- One of two blades of a folding propeller that turns anticlockwise seen from above. Needed: 600 a year.
- It swings on a fixed bush, 6 mm in diameter and 6.3 mm long, 19 mm from the rotor axis.
- Two hub plates, 20 mm wide with round ends, lie 6.3 mm apart above and below it. It must turn freely between them.
- A 6 x 1.5 mm O-ring round the bush, on the lower plate, should press the blade upward so that it stays where it is folded.
- Folding by hand: at least 130 degrees one way and 140 the other. A 4 mm pilot stands on the rotor axis between the plates.
- Full speed 6,200 rpm, with 20 N of thrust a blade.
- The next rotor's axis is 566 mm away at the same height: stay within 250 mm of your own.
- Outdoors, in rain and sun.

What loads this blade is its own pull. At about 25 g, centred 102 mm from the axis, it pulls 0.0253 × 0.102 × 649² = 1,090 N at full speed. With 600 wanted a year, moulding pays, and I choose nylon with 30 per cent glass. It must be a grade stabilised against sunlight, as plain nylon grows brittle outdoors.

The eye is 19 mm across and 6.1 mm thick, which leaves 0.2 mm of play between the plates. A recess 1 mm deep under it squeezes the O-ring by a fifth. The 6.2 mm bore is drilled after moulding.

The shank leaves the eye as a round-edged bar, 6 mm thick and 20 to 21 mm wide. It still folds between the plates. The pull is hardest beside the bore, where some 70 mm² carry it at 16 MPa on average. The shank runs out into the aerofoil by 48 mm from the bolt.

From there the chord grows to 44 mm and tapers to 11 at the tip, 228.5 mm from the axis. Edges are 0.7 mm thick, so the melt still fills them. The tip bends down.

The model, in CadQuery:

```python
"""Blade CCW. Turns anticlockwise, seen from above; its tip bends down. The origin lies on the bush's axis, at half the eye's thickness; the rotor axis is at x = -19."""

import math
import cadquery as cq

BUSH_L = 6.3
ROOT_D = 19
ROOT_BORE = 6.2
ROOT_PLAY = 0.2
RECESS_D = 10
RECESS_DEPTH = 1
ROOT_T = BUSH_L - ROOT_PLAY
SHANK_W, SHANK_T, SHANK_POWER, ROOT_R = 18.6, 6, 4, 3  # the shank leaves the eye at its full width and thickness, as a round-edged bar that still folds between the hub's plates
BLADE_ROWS = [(0, SHANK_W, SHANK_W / 2, 0, SHANK_T, 0, 1), (7, 20, 9.1, 0, SHANK_T, 0, 1), (14, 21, 8.9, 0, SHANK_T, 0, 1), (21, 22.5, 9.2, 2, 5.7, -0.3, 0.8), (28, 25, 10, 7, 5.3, -0.8, 0.4),
              (48, 37, 14, 12, 3.7, -1.2, 0), (70, 44, 16, 10.5, 3.2, -1.4, 0), (95, 42, 15, 7.5, 2.9, -0.5, 0), (118, 39, 14, 6, 2.6, 0.2, 0), (148, 35, 13, 6, 2.4, 0.1, 0),
              (172, 31, 11, 6, 2.2, -0.1, 0), (186, 27, 9, 6, 2, -0.8, 0), (198, 21, 6, 6, 1.8, -5, 0), (209.5, 11, 0, 6, 1.6, -10.3, 0)]
CAMBER = 0.055  # of the chord
BLADE_EDGE = 0.7  # rounded edges that the melt still fills


def aerofoil(row, face):
    """The upper (1) or lower (-1) line of a blade section, from the leading to the trailing edge."""
    x, chord, lead, angle, thick, z, form = row
    points = []
    for k in range(13):
        u = (1 - math.cos(math.pi * k / 12)) / 2
        wing = BLADE_EDGE / 2 + (thick - BLADE_EDGE) * math.sqrt(u * (1 - u)) * (1.2 - 0.45 * u)
        bar = thick / 2 * (1 - abs(2 * u - 1) ** SHANK_POWER) ** (1 / SHANK_POWER)
        half = (form * bar + (1 - form) * wing) * (0 < k < 12)
        arch = 4 * CAMBER * chord * u * (1 - u) * (1 - form)
        points.append((x, lead - u * chord, z + (0.5 - u) * chord * math.tan(math.radians(angle)) + arch + face * half))
    return cq.Edge.makeSpline([cq.Vector(*p) for p in points], parameters=list(range(13)))


def blade_root():
    """The eye round the bush. It is flat between the hub's plates, and rounds off from there into the shank's faces."""
    r, h = ROOT_D / 2, ROOT_T / 2
    side = [(0, h), (r - 1.5, h), (r - 0.1, h - 1.2)]
    return (
        cq.Workplane("XZ")
        .polyline([*[(x, -z) for x, z in side], (r, 0), *side[::-1]])
        .close()
        .revolve(360, (0, 0, 0), (0, 1, 0))
        .faces("|Z")
        .edges("%CIRCLE")
        .fillet(ROOT_R)
    )


def blade_recess():
    """The room for the friction ring, under the root."""
    top = RECESS_DEPTH - ROOT_T / 2
    return (
        cq.Workplane("XY", origin=(0, 0, -ROOT_T))
        .circle(RECESS_D / 2)
        .extrude(top + ROOT_T)
        .faces(">Z")
        .edges()
        .fillet(RECESS_DEPTH / 2)
    )


sections = [cq.Wire.assembleEdges([aerofoil(row, 1), aerofoil(row, -1)]) for row in BLADE_ROWS]
bore = cq.Workplane("XY").circle(ROOT_BORE / 2).extrude(ROOT_T, both=True)

result = (
    cq.Workplane(obj=cq.Solid.makeLoft(sections))
    .union(blade_root())
    .cut(bore)
    .cut(blade_recess())
)
```
